A toy car's mecanum wheel has two hub shells that clamp eight roller brackets between them. Design the one facing the car. Datum: the wheel's middle, z toward the car, mm.

- The brackets' eyes, 7.2 dia, lie on a 21.6 radius and end at z 3.5. Posts of the outer shell pass through them, 3.8 dia, up to z 4.3, piloted for 1.7 mm screws with 3.2 mm heads. Four screws are used.
- The drive shaft ends in a 7 mm hexagon, 5.4 long, beyond a 9.6 dia shoulder that must seat at z 14.4.
- A 2.6 mm screw from outside pulls the wheel onto the shaft. The outer shell's screw well ends at z 7 and must be backed there.

The rollers come within 27.5 of the axis and, beyond z 3.5, the brackets' claws pass between the eyes at about 22. Peak torque is 0.08 N m, and the wheel hits kerbs and walls. 400,000 a year.

Torque enters at the centre and leaves at the eight eyes, with knocks on top, so the shell is moulded in tough polycarbonate.

It is a dome with 1.3 mm walls and eight lobes, one over each eye, 49.6 mm across. In each lobe a pillar comes down to z 3.5 and presses on its eye. A shallow recess in its end takes the post's tip and centres the shells. The screw heads sit in wells at z 5.7.

The central boss holds a hexagonal socket 6 mm deep. The shaft's hexagon is 5.4 mm long, so it never reaches the floor and the wheel seats on the shoulder at z 14.4. The boss ends at z 7, flat against the outer shell's well, so the wheel screw squeezes solid plastic and does not bend the domes. Sixteen thin ribs stiffen the dome round the boss.

The lobes' corners lie 6.5 mm beyond the eyes' ring. At 5.2 mm the pillars would break out through the lobes' outer walls, by 0.4 mm at the rim and 0.7 mm at z 13.9, and widen toward the car where the lobes narrow: a 0.13 mm undercut that catches in the mould. At 6.5 mm the lobes reach 24.8 from the axis, enclose the pillars and clear the rollers by 2.7.

The part in CadQuery (millimetres):

```python
"""Inner hub. Origin in the wheel's middle, face toward +z, the car. Only WELL_FLOOR, the outer shell's, is counted away from the car."""

import math
import cadquery as cq

DRAFT = 1.0
SMALL_CLEAR = 2.0
WHEEL_CLEAR = 2.9
ROLLERS = 8
POST_RING = 21.6
POST_D = 3.8
EYE_HALF = 3.5
HUB_WALL, HUB_FACE, HUB_DOME_R, HUB_VALLEY, LOBE_R = 1.3, 14.4, 15.5, 18, 3.3
HUB_RIBS, DRUM_R, WELL_R, WELL_FLOOR = 16, 14, 3.6, -5.4
INNER_DOME, HUB_SCREW_SEAT = 15, 5.7
HEX_AF, HEX_DEPTH = 7, 6  # wheel seat
SHAFT_D = 9.6


def polar(radius, degrees):
    return radius * math.cos(math.radians(degrees)), radius * math.sin(math.radians(degrees))


def lean(height, draft=DRAFT):
    return abs(height) * math.tan(math.radians(draft))


def star(z, inset):
    """The lobed plan outline at height z, drawn in by inset."""
    tip, step = POST_RING + 6.5, 180 / ROLLERS  # the lobes enclose the pillars
    x, y = polar(HUB_VALLEY, step)
    side = math.degrees(math.atan2(tip - x, y))  # direction a flank faces
    lobe = tip - (LOBE_R + 0.2) / math.cos(math.radians(side))
    valley = HUB_VALLEY + 3 / math.cos(math.radians(side - step))

    def arc(centre, radius, angles):
        return [tuple(c + p for c, p in zip(centre, polar(radius, a))) for a in angles]

    arcs = []
    for k in range(ROLLERS):
        a = 2 * step * k
        arcs.append(arc(polar(lobe, a), LOBE_R + 0.2 - inset, (a - side, a, a + side)))
        arcs.append(arc(polar(valley, a + step), -(3 + inset), (a + side, a + step, a + 2 * step - side)))
    path = cq.Workplane("XY", origin=(0, 0, z)).moveTo(*arcs[-1][2])
    for start, middle, end in arcs:
        path = path.lineTo(*start).threePointArc(middle, end)
    return path.close().val()


def peg(z, direction, d, length, draft=0.7):
    """A drafted boss, or the core pin of a hole: d across at its root."""
    return cq.Solid.makeCone(d / 2, d / 2 - lean(length, draft), length, cq.Vector(0, 0, z), cq.Vector(0, 0, direction))


def hub_body(inset=0.0):
    """A shell's lobed drum and dome, open toward the wheel's middle."""
    z0, z1 = EYE_HALF - bool(inset), HUB_FACE - inset
    drum = cq.Solid.makeLoft([star(z0, inset), star(z1, inset + lean(z1 - z0))], True)
    r, top = HUB_DOME_R - inset, INNER_DOME - inset
    dome = (
        cq.Workplane("XZ")
        .polyline([(0, 10), (r, 10), (r - 0.2, top - 0.3), (0, top)])
        .close()
        .revolve(360, (0, 0), (0, 1))
        .edges("%CIRCLE")
        .edges(">Z")
        .fillet(0.8)
    )
    return cq.Workplane(obj=drum).union(dome)


posts = cq.Workplane("XY").polarArray(POST_RING, 0, 360, ROLLERS)
pillar = peg(HUB_FACE - 0.5, -1, 2 * LOBE_R - 0.7, HUB_FACE - 0.5 - EYE_HALF)
screw_well = peg(HUB_SCREW_SEAT, 1, 3.6, HUB_FACE, -0.7)

rib = cq.Workplane("XY", origin=(0, 0, INNER_DOME - 3.8)).moveTo((WELL_R + 0.9 + DRUM_R + 0.4) / 2, 0).rect(DRUM_R - WELL_R - 0.5, 1.1).extrude(2.9)

hub = hub_body().cut(hub_body(HUB_WALL)).union(posts.eachpoint(lambda loc: pillar.moved(loc)))
for k in range(HUB_RIBS):
    hub = hub.union(rib.rotate((0, 0, 0), (0, 0, 1), 360 / HUB_RIBS * (k + 0.5)))

hub = hub.cut(posts.eachpoint(lambda loc: screw_well.moved(loc)))
# takes the post's tip
hub = hub.cut(cq.Workplane("XY", origin=(0, 0, EYE_HALF - 0.1)).polarArray(POST_RING, 0, 360, ROLLERS).circle((POST_D + 0.1) / 2).extrude(1))
hub = hub.cut(cq.Workplane("XY", origin=(0, 0, EYE_HALF)).polarArray(POST_RING, 0, 360, ROLLERS).circle(SMALL_CLEAR / 2).extrude(3))

seat = 1.6 - WELL_FLOOR
hub = hub.union(cq.Workplane(obj=peg(INNER_DOME - 0.7, -1, 11.4, INNER_DOME - 0.7 - seat)))

across_flats = HEX_AF + 0.26
hexagon = (
    cq.Workplane("XY", origin=(0, 0, HUB_FACE))
    .polygon(6, 2 * across_flats / math.sqrt(3))
    .workplane(offset=-HEX_DEPTH)
    .polygon(6, 2 * (across_flats - 2 * lean(HEX_DEPTH, 0.6)) / math.sqrt(3))
    .loft(ruled=True)
)
hub = hub.cut(hexagon)
hub = hub.cut(cq.Workplane(obj=peg(HUB_FACE, 1, SHAFT_D + 0.3, 2, -20)))
hub = hub.cut(cq.Workplane("XY", origin=(0, 0, seat - 1)).circle(WHEEL_CLEAR / 2).extrude(4))

result = hub
```
